In a spring-applied holding brake, this is the piece that turns with the shaft and is gripped between two flat steel faces. Springs press with 613 N, and it must hold 10.2 N m at a friction of 0.28 and survive 14.8 N m if it grips better.

It slides on a steel hub 34 mm square with 3 mm corner radii. Take the front steel face as zero: the hub's full square ends only 1.55 mm behind it but runs on well ahead, through a 54 mm bore in the front steel plate. That plate is 3.3 mm thick, and potted windings begin 4.35 mm ahead of zero. The rear steel face closes at 3.2 mm. Guides stand outside 67 mm diameter. Play on the hub should stay under half a degree. We build 10,000 brakes a year.

Phenolic friction compound, pressed in a shut mould, makes lining and carrier in one piece. The rubbing faces are then faced, because their 3.2 mm thickness sets the brake's air gap, and the square is broached.

Only a ring from 55 to 66 mm rubs; the middle is 0.3 mm lower on each face. Its mean radius of 30.25 mm gives 2 x 0.28 x 613 x 0.03025 = 10.4 N m, at a pressure of 613 / 1045 = 0.6 MPa.

The disc alone would grip barely more than 1 mm of the hub. A 51 mm boss therefore reaches 3.5 mm forward through the plate's bore, which brings the grip to about 5 mm. The square is 34.1 mm: 0.1 mm lets it slide and costs about 25 minutes of play. Its corners are rounded 2.5 mm, leaving at least 2.3 mm of boss outside them.

CAD program (build123d, mm):

```python
"""Brake friction disc."""

from build123d import *

DISC_D, DISC_THICK, LINING_BORE, LINING_STEP, DISC_BOSS_D, DISC_BOSS = 66, 3.2, 55, 0.3, 51, 3.5
HUB_SQUARE = 34
DISC_PLAY = 0.1
DISC_CORNER = 2.5


def outline(corners):
    with BuildSketch() as sketch:
        Polygon(*[c[:2] for c in corners], align=None)
        for x, y, radius in (c for c in corners if len(c) > 2):
            fillet(sketch.vertices().sort_by_distance((x, y))[0], radius)
    return sketch.sketch


def section(corners):
    return Plane.XZ * outline(corners)


def friction_disc_blank(stock=0.0):
    """Only the outer ring rubs, on both faces; a boss reaches through the plate to carry the torque on the hub."""
    lining, outside, boss, square = LINING_BORE / 2, DISC_D / 2, DISC_BOSS_D / 2, HUB_SQUARE + DISC_PLAY - 2 * stock
    with BuildPart() as disc:
        revolve(section([(0, -DISC_BOSS), (boss - 0.1, -DISC_BOSS), (boss, LINING_STEP), (lining, LINING_STEP), (lining, -stock), (outside, -stock),
                         (outside, DISC_THICK + stock), (lining, DISC_THICK + stock), (lining, DISC_THICK - LINING_STEP), (0, DISC_THICK - LINING_STEP)]))
        with BuildSketch():
            RectangleRounded(square, square, DISC_CORNER)
        extrude(amount=DISC_BOSS + DISC_THICK, both=True, mode=Mode.SUBTRACT)
    return disc.part


with BuildPart() as disc:
    add(friction_disc_blank())

result = disc.part
```
